- Hangs at the end of a robot arm, carries the tool's drive and is kept level by a rod. Datum: the wrist pivot in the arm's middle plane.
- Arm: a lug 118 wide on a 65 mm pin. The pin's two bearings, 100 outside, lie from 81 to 108 mm on either side of the middle. Each has a cap, 146 across, with four M8 on a 122 circle.
- Tool drive on an upright axis 265 ahead: motor face 70 below the pivot (130 square, spigot 110, four M8 on a 145 circle); gear case face 150 below (spigot 202, sixteen M10 on a 226 circle). The gears run in grease, under a shaft seal 52 outside.
- Levelling rod: a 50 mm pin, 415 ahead and 250 above, seated from 95 to 135 to the far side. Its flange, 94 across, lies on the face at 95, with six M8 on a 76 circle.
- Load: 180 kg on the tool axis; about 4.6 kN in the rod.
- Two air lines end here.
- Dusty indoor air; low mass matters. 400 a year.
- Boring heads can't reach across the fork.

Three tasks meet in one part: a fork for the pivot, a drum for the drive and a horn for the rod. Bolting them together would add joints to the levelling chain, so they are one sand casting in aluminium A356, which keeps the arm's end light.

The fork's ears stand from 68 to 112 on either side, clear of the lug, and hold the bearings with room for seals and caps. Each ear is bored from its own side, the second set by the first one's bore.

The drum is 272 across at the top. Its well, about 200 across, takes the 130 square motor with room at the corners; a drain lets water out of it. The drain's lowest point is 1 below the motor's face, and it cuts through the cast ledge round that face to reach it. A drain 4.6 higher would pass over the ledge, but leave water 3.6 deep round the motor's flange. At the foot the wall is about 22, enough to hold the M10 threads between spigot and rim.

The horn is a flat arm 40 thick at the pin's seat. It also carries two threaded ports for the air.

The part in CadQuery (millimetres):

```python
"""Wrist housing.

The origin is the wrist pivot in the arm's middle plane: x to the rear, y up, z to the near side.
UP and DOWN run along the z of the frame in use, which is upright only in the drum's and the motor's.
"""

import math
import cadquery as cq

WRIST_AHEAD = 265
ROD_OFFSET = (-415, 250)  # the levelling rod's pin from the wrist pivot
DRAFT = 1.5
SMALL_BLEND = 5
STOCK = 3  # on every face and bore that is machined
LEAD = 1  # lead-in chamfer of seats
TOOLING_HOLE = 6.8  # holds a casting down for milling
GAUGE_HOLE = (8, 8)  # one on each side of a joint: the two pins of the zeroing gauge go in when the axis is at zero
GAUGE_ANGLES = {1: 90, 2: 80, 3: 165, 4: 78.75}
PORT_D = 10
PORT_PITCH = 1
PORT_THREAD = 10
BEARING_D = 100
EAR_R, EAR_IN, EAR_OUT = 78, 68, 112
CAP_D = 146
CAP_CIRCLE = 122
CAP_SCREWS = 4
STUB_D = 50
HORN_IN, HORN_OUT, HORN_R = 95, 135, 56
ROD_FLANGE_D = 94
ROD_FLANGE_CIRCLE = 76
SMALL = {"spigot": 110, "circle": 145, "screw": 8}
SPIGOT_L = 4
DRUM_TOP, DRUM_R, DRUM_FOOT_R, DRUM_ROOM_R = -4, 136, 123, 102
MOTOR_4_FACE = -70
CASE_4_TOP = -150
CASE_4_SPIGOT_D = 202
CASE_4_CIRCLE = 226
CASE_4_SCREWS = 16
INPUT_4_SEAL_D = 52
WRIST_CHEEK = 138
AIR_PORTS = [(-374, 170), (-366, 126)]
PITCH = {3: 0.5, 4: 0.7, 5: 0.8, 6: 1, 8: 1.25, 10: 1.5, 12: 1.75, 16: 2, 20: 2.5, 24: 3}
TAP_DRILL = {4: 3.3, 5: 4.2, 6: 5, 8: 6.8, 10: 8.5, 12: 10.2, 16: 14, 20: 17.5, 24: 21}
UP, DOWN = (0, 0, 1), (0, 0, -1)


def polar(radius, angle, about=(0, 0)):
    return about[0] + radius * math.cos(math.radians(angle)), about[1] + radius * math.sin(math.radians(angle))


def ring(diameter, count, start=0, about=(0, 0)):
    return [polar(diameter / 2, start + 360 * k / count, about) for k in range(count)]


def on_rim(radius, angle, z):
    """A point on a round wall, and the way into the wall."""
    return (*polar(radius, angle), z), (*polar(-1, angle), 0)


def belt(circles, inset, z):
    """The outline of a belt that runs anticlockwise round circles (x, y, r); a negative r is a hollow."""
    wheels = [(x, y, r - inset) for x, y, r in circles]
    normals = [
        math.degrees(math.atan2(yb - ya, xb - xa) - math.acos((ra - rb) / math.hypot(xb - xa, yb - ya)))
        for (xa, ya, ra), (xb, yb, rb) in zip(wheels, wheels[1:] + wheels[:1])
    ]
    x, y, r = wheels[0]
    outline = cq.Workplane("XY", origin=(0, 0, z)).moveTo(*polar(r, normals[-1], (x, y)))
    for k, (x, y, r) in enumerate(wheels):
        before, after = normals[k - 1], normals[k]
        next_x, next_y, next_r = wheels[(k + 1) % len(wheels)]
        sign = math.copysign(1, r)
        turn = sign * ((after - before) * sign % 360)
        outline = (
            outline
            .threePointArc(polar(r, before + turn / 2, (x, y)), polar(r, after, (x, y)))
            .lineTo(*polar(next_r, after, (next_x, next_y)))
        )
    return outline.close().val()


def slab(circles, wide, *narrow, edge=0):
    """A belt's outline at height wide, drawn in by the draft toward each height in narrow, where the edge is rounded."""
    slope = math.tan(math.radians(DRAFT))
    outlines = [belt(circles, slope * abs(z - wide), z) for z in sorted((wide, *narrow))]
    body = cq.Workplane(obj=cq.Solid.makeLoft(outlines, True))
    if edge:
        body = body.edges().filter(lambda e: any(abs(e.Center().z - z) < 0.01 for z in narrow)).fillet(edge)
    return body


def turned(profile, rounds=()):
    """A solid of revolution from its half section (r, z); rounds: (index of a corner, radius)."""
    section = cq.Sketch().polygon([*profile, profile[0]])
    for k, radius in rounds:
        corner = cq.selectors.NearestToPointSelector((*profile[k], 0))
        section = section.reset().vertices(corner).fillet(radius)
    return cq.Workplane("XZ").placeSketch(section.reset()).revolve(360, (0, 0, 0), (0, 1, 0)).val()


def carried(shapes, frame):
    """Shapes that are given in a plane's coordinates, in those of the piece."""
    return [shape.moved(cq.Location(frame)) for shape in shapes]


def seat(at, way, d, depth, fit=False):
    r = d / 2
    mouth = [(r, depth - LEAD), (r + LEAD, depth), (0, depth)] if fit else [(r, depth), (0, depth)]
    return turned([(0, 0), (r, 0), *mouth]).moved(cq.Location(cq.Plane(at, normal=way)))


def hole(at, way, d, depth, tap=0, thread=0):
    r = d / 2
    mouth = [(tap / 2, -2), (tap / 2, thread), (r, thread)] if tap else [(r, -2)]
    cutter = turned([(0, -2), *mouth, (r, depth), (0, depth + r * math.tan(math.radians(31)))])
    return cutter.moved(cq.Location(cq.Plane(at, normal=way)))


def tapped(at, way, size, length):
    return hole(at, way, TAP_DRILL[size], length + 3 * PITCH[size], size, length)


def tapped_through(at, way, size, length):
    return hole(at, way, TAP_DRILL[size], length + 4 * PITCH[size], size, length + 2 * PITCH[size])


def grease_way(at, way, depth, size=10):
    """Drilled in from a wall, and tapped for a nipple or fitting."""
    return hole(at, way, TAP_DRILL[size], depth, size, 13)


def plug_port(at, way, depth):
    """Drilled in from a wall; only its mouth is tapped, for a taper plug."""
    return hole(at, way, PORT_D - PORT_PITCH, depth, PORT_D, PORT_THREAD)


def cored(x, y, d, z0, z1):
    """A cored hole that is machined to d."""
    return cq.Workplane("XY", origin=(x, y, z0)).circle(d / 2 - STOCK).extrude(z1 - z0)


DRUM = cq.Plane((-WRIST_AHEAD, 0, 0), (1, 0, 0), (0, 1, 0))
MOTOR_4 = cq.Plane((-WRIST_AHEAD, MOTOR_4_FACE, 0), (1, 0, 0), (0, 1, 0))
DRUM_PORTS = [on_rim(DRUM_FOOT_R + 1.5, a, -112) for a in (56.25, 101.25)]
WRIST_CLIP = (-195, 50)
WRIST_GAP = [(-195, -105, 25), (105, -105, 25), (105, 105, 25), (-195, 105, 25)]
WRIST_HORN = [(*ROD_OFFSET, HORN_R), (-292, -40, 34), (-205, -40, 34), (-168, 22, 34), (-60, 430, -338)]
WRIST_FORK = [(0, 0, EAR_R), (-135, 150, -120), (-280, -36, 34), (-275, -66, 34), (-112, -312, -240)]
CHEEK = [(-110, -22, 48), (-262, -2, 14), (-330, -24, 12), (-330, -94, 12), (-262, -92, 14)]

# The fork, with the cored room between its two ears, and the drum
drum = turned(
    [(0, CASE_4_TOP - STOCK), (DRUM_FOOT_R, CASE_4_TOP - STOCK), (DRUM_FOOT_R + 2, -80), (DRUM_R, DRUM_TOP), (0, DRUM_TOP)],
    [(2, 200), (3, 4)],
)
body = (
    slab(WRIST_FORK, 0, -EAR_OUT - STOCK, EAR_OUT + STOCK, edge=6)
    .cut(slab(WRIST_GAP, 0, -EAR_IN, EAR_IN))
    .union(drum.moved(cq.Location(DRUM)))
)

# The horn, blended in where it meets the rest
horn = slab(WRIST_HORN, -HORN_IN + STOCK, -HORN_OUT, edge=6)
own_edges = cq.Compound.makeCompound(body.edges().vals() + horn.edges().vals())
body = (
    body.union(horn)
    .edges()
    .filter(lambda e: cq.Vertex.makeVertex(*e.positionAt(0.5).toTuple()).distance(own_edges) > 1e-3)
    .fillet(SMALL_BLEND)
)

cheek = slab(CHEEK, 0, WRIST_CHEEK + 1).intersect(
    cq.Workplane(DRUM)
    .workplane(offset=-120)
    .polyline([(150, -EAR_IN), (150, 1 - EAR_OUT - STOCK), (-8, -WRIST_CHEEK), (-68, -110), (-68, -EAR_IN)])
    .close()
    .extrude(160)
)
body = body.union(cheek)

# The well for the motor, and the grease room under it
bore, floor = CASE_4_SPIGOT_D / 2 - STOCK, MOTOR_4_FACE + STOCK
room = turned(
    [(0, CASE_4_TOP - 20), (bore, CASE_4_TOP - 20), (bore - 2, MOTOR_4_FACE - 26), (22, MOTOR_4_FACE - 26),
     (22, floor), (DRUM_ROOM_R - 3, floor), (DRUM_ROOM_R, 60), (0, 60)],
    [(2, 6), (5, 6)],
)
casting = (
    body.cut(room.moved(cq.Location(DRUM)))
    .cut(cored(0, 0, BEARING_D, -130, 130))
    .cut(cored(*ROD_OFFSET, STUB_D, -150, -80))
)

seats = [
    # Cap faces and the bearing bore through both ears
    *[seat((0, 0, s * EAR_OUT), (0, 0, s), CAP_D + 4, STOCK + 1) for s in (1, -1)],
    *[seat((0, 0, s * (EAR_IN - 1)), (0, 0, s), BEARING_D, EAR_OUT - EAR_IN + 1, True) for s in (1, -1)],
    seat((*ROD_OFFSET, -HORN_IN), UP, ROD_FLANGE_D + 4, STOCK + 1),
    seat((*ROD_OFFSET, -HORN_OUT - 0.5), UP, STUB_D, HORN_OUT - HORN_IN + 0.5, True),
    # Under the motor, whose flange lies on z = 0 with the shaft downward
    *carried([
        seat((0, 0, 0), UP, 180, STOCK + 1),
        seat((0, 0, -SPIGOT_L - 1), UP, SMALL["spigot"], SPIGOT_L + 1, True),
        seat((0, 0, -18), UP, INPUT_4_SEAL_D, 18 - SPIGOT_L - 1, True),
    ], MOTOR_4),
    *carried([
        seat((0, 0, CASE_4_TOP), DOWN, 2 * DRUM_FOOT_R + 4, STOCK + 1),
        seat((0, 0, CASE_4_TOP + 24), DOWN, CASE_4_SPIGOT_D, 24, True),
    ], DRUM),
]

holes = [
    *[tapped_through((*p, -HORN_IN + STOCK), DOWN, 12, HORN_OUT - HORN_IN + STOCK) for p in AIR_PORTS],
    *[tapped((*p, s * EAR_OUT), (0, 0, -s), 8, 18) for s in (1, -1) for p in ring(CAP_CIRCLE, CAP_SCREWS, 45)],
    *[tapped((*p, -HORN_IN), DOWN, 8, 18) for p in ring(ROD_FLANGE_CIRCLE, 6, 0, ROD_OFFSET)],
    *carried([tapped((*p, 0), DOWN, SMALL["screw"], 2 * SMALL["screw"] - 2) for p in ring(SMALL["circle"], 4, 45)], MOTOR_4),
    *carried([
        grease_way(*DRUM_PORTS[0], 34),
        plug_port(*DRUM_PORTS[1], 34),
        # The drain's lowest point is 1 below the motor's face, and it ends just inside that face's edge, clear of the motor's flange
        hole(*on_rim(DRUM_R - 4, 135, MOTOR_4_FACE + TOOLING_HOLE / 2 - 1), TOOLING_HOLE, 43),
        hole(*on_rim(DRUM_FOOT_R + 0.5, GAUGE_ANGLES[4], CASE_4_TOP + 15), *GAUGE_HOLE),
        *[tapped((*p, CASE_4_TOP), UP, 10, 20) for p in ring(CASE_4_CIRCLE, CASE_4_SCREWS)],
    ], DRUM),
    tapped((*WRIST_CLIP, -HORN_OUT), UP, 8, 15),
    tapped((-WRIST_AHEAD, -85, WRIST_CHEEK - 1), DOWN, 6, 10),
]

clamps = [
    *[hole((*p, -HORN_IN + STOCK), DOWN, TOOLING_HOLE, 44) for p in (*AIR_PORTS, WRIST_CLIP)],
    *[hole((-122, y, s * 80), (0, way, 0), TOOLING_HOLE, 60) for s in (1, -1) for y, way in ((36, -1), (-76, 1))],
]

result = (
    casting
    .cut(cq.Workplane("XY").newObject(seats))
    .cut(cq.Workplane("XY").newObject(holes + clamps))
)
```
